The frame of a ribbon microphone's motor holds two magnets and the ribbon's end fittings, and helps return the magnets' flux. Origin at the ribbon's centre, Y up, X sideways.

- Magnets: 50 mm in Y, 6 mm deep, 5 mm in X, with 0.05 mm of glue behind each and a 5 mm gap between them. They pull together with about 42 N; the gap may change by 0.02 mm.
- Flux density in the gap: about 0.59 T.
- End fittings at Y = ±29.5: terminals 12 mm in X by 6 mm in Y, on carriers with guide lips 15.04 mm wide. M2 screws at X = ±10.3, from behind.
- Support: 5 mm tubes end at Y = -52, X = ±16; their M3 rods pass on up to nuts.
- Top: a rubber collar with an 8.4 × 5.4 mm hole, from Y = 49 to 53.
- Sound must pass round the sides by a short path.
- Shell bore 40 mm. 400 a year.

Flux wants a thick steel frame and sound wants a narrow one. I take mild steel S235, 6 mm thick like the magnets, with 6 mm legs, 27.1 mm wide overall. The legs saturate: half the gap's flux would need 0.59 × 300 / 2 / 36 = 2.5 T. I accept some lost field for the shorter sound path.

The 42 N pull bends a leg by less than 0.01 mm. The window is 15.1 × 68 mm, long enough for the terminals beyond the magnets, and its 2 mm corners lie clear of both.

A 9 mm neck leads down to a 38 mm wide foot with two 3.4 mm rod holes, and leaves the nuts accessible. The top tongue, 9 × 6 mm, squeezes the collar 0.3 mm a side; its tip is bevelled to enter. The piece is laser-cut, milled, tapped and nickel-plated against rust.

The part in FreeCAD (millimetres):

```python
"""Motor frame."""

import FreeCAD as App
import Part
from FreeCAD import Vector

TOP = 244
BAR_H = 8
PAD_T = 4
RAIL_X = 16
MOTOR_Z = 187
GAP = 5
MAGNET_W = 5
GLUE = 0.05
FRAME_T, FRAME_LEG, FRAME_L, WINDOW_L, WINDOW_R = 6, 6, 78, 68, 2
WINDOW_W = GAP + 2 * (MAGNET_W + GLUE)
FRAME_W = WINDOW_W + 2 * FRAME_LEG
NECK_W, FOOT_W, FOOT_H, FOOT_Z, TONGUE_LEAD = 9, 38, 6, -52, 1.5
TONGUE_Z = TOP - BAR_H + PAD_T - MOTOR_Z
TERMINAL_Z = 29.5
CARRIER_X = 10.3
FRAME_HALF = [(FOOT_W / 2, FOOT_Z), (FOOT_W / 2, FOOT_Z + FOOT_H), (NECK_W / 2, FOOT_Z + FOOT_H), (NECK_W / 2, -FRAME_L / 2),
              (FRAME_W / 2, -FRAME_L / 2), (FRAME_W / 2, FRAME_L / 2), (NECK_W / 2, FRAME_L / 2), (NECK_W / 2, TONGUE_Z - TONGUE_LEAD),
              (NECK_W / 2 - TONGUE_LEAD, TONGUE_Z)]
FRAME_OUTLINE = FRAME_HALF + [(-x, y) for x, y in reversed(FRAME_HALF)]
CARRIER_SCREWS = [(x, y) for y in (-TERMINAL_Z, TERMINAL_Z) for x in (-CARRIER_X, CARRIER_X)]


def prism(points, direction):
    return Part.Face(Part.makePolygon(points + points[:1])).extrude(direction)


def fillet_upright(shape, radius):
    return shape.makeFillet(radius, [e for e in shape.Edges if e.BoundBox.ZLength > FRAME_T / 2])


window = Part.makeBox(WINDOW_W, WINDOW_L, FRAME_T, Vector(-WINDOW_W / 2, -WINDOW_L / 2, -FRAME_T / 2))
window = fillet_upright(window, WINDOW_R)

# lead-in
lead_in = [
    prism(
        [Vector(-FRAME_W / 2, TONGUE_Z + dy, z + dz)
         for dy, dz in ((TONGUE_LEAD, 0), (0, TONGUE_LEAD), (-TONGUE_LEAD, 0), (0, -TONGUE_LEAD))],
        Vector(FRAME_W, 0, 0),
    )
    for z in (-FRAME_T / 2, FRAME_T / 2)
]

carrier_holes = [Part.makeCylinder(1, FRAME_T, Vector(x, y, -FRAME_T / 2)) for x, y in CARRIER_SCREWS]
rail_holes = [Part.makeCylinder(1.7, FOOT_H, Vector(x, FOOT_Z, 0), Vector(0, 1, 0)) for x in (-RAIL_X, RAIL_X)]

frame = prism([Vector(x, y, -FRAME_T / 2) for x, y in FRAME_OUTLINE], Vector(0, 0, FRAME_T))
frame = fillet_upright(frame, 1)
for tool in [window] + lead_in + carrier_holes + rail_holes:
    frame = frame.cut(tool)

result = frame.removeSplitter()
Part.show(result)
```
